Two finger paddles, one at each end of a handle, work a single throttle unit in the middle. The part to design links them. Datum: the throttle's centre, x along its axis.

- Throttle rotor: a square hole 8.15 wide, 52 long, centred at x 0. It turns 15° each way and has its own bearings and stops.
- Housing walls at x ±60, each with a round hole 13 across.
- Paddles lie on top, each held by M4 screws at x ±72 and ±88.
- A finger presses with 5 N, up to 132 out from the centre and 70 from the axis.
- It is pushed in from one side after the throttle is in its housing.
- Wet hands, detergent; 400 a year.

A square hole asks for a square bar, and 8 mm stainless 304 comes that way from stock. Sawn to length, it needs no milling, and wet hands don't rust it.

The bar is 192 mm long, so 8 mm stay beyond each outer screw. Across its corners it measures 11.3 mm and turns freely in the housing's 13 mm holes. The same plain section from end to end lets it slide in from either side.

Four cross holes for M4 threads sit at ±72 and ±88. Two screws a side keep each paddle from twisting on the bar's flat top.

Strength hardly matters: 5 N at 132 mm, held at the rotor's end 26 mm from the centre, bends it with 0.53 N m, or 6 MPa.

The part in CadQuery (millimetres):

```python
"""Spindle."""

import cadquery as cq

SPINDLE = 8
PADDLE_SCREWS = (72, 88)

result = (
    cq.Workplane("XY")
    .box(2 * (PADDLE_SCREWS[1] + 8), SPINDLE, SPINDLE)
    .faces(">Z")
    .workplane(origin=(0, 0, 0))
    .pushPoints([(s * x, 0) for x in PADDLE_SCREWS for s in (1, -1)])
    .hole(4)
)
```
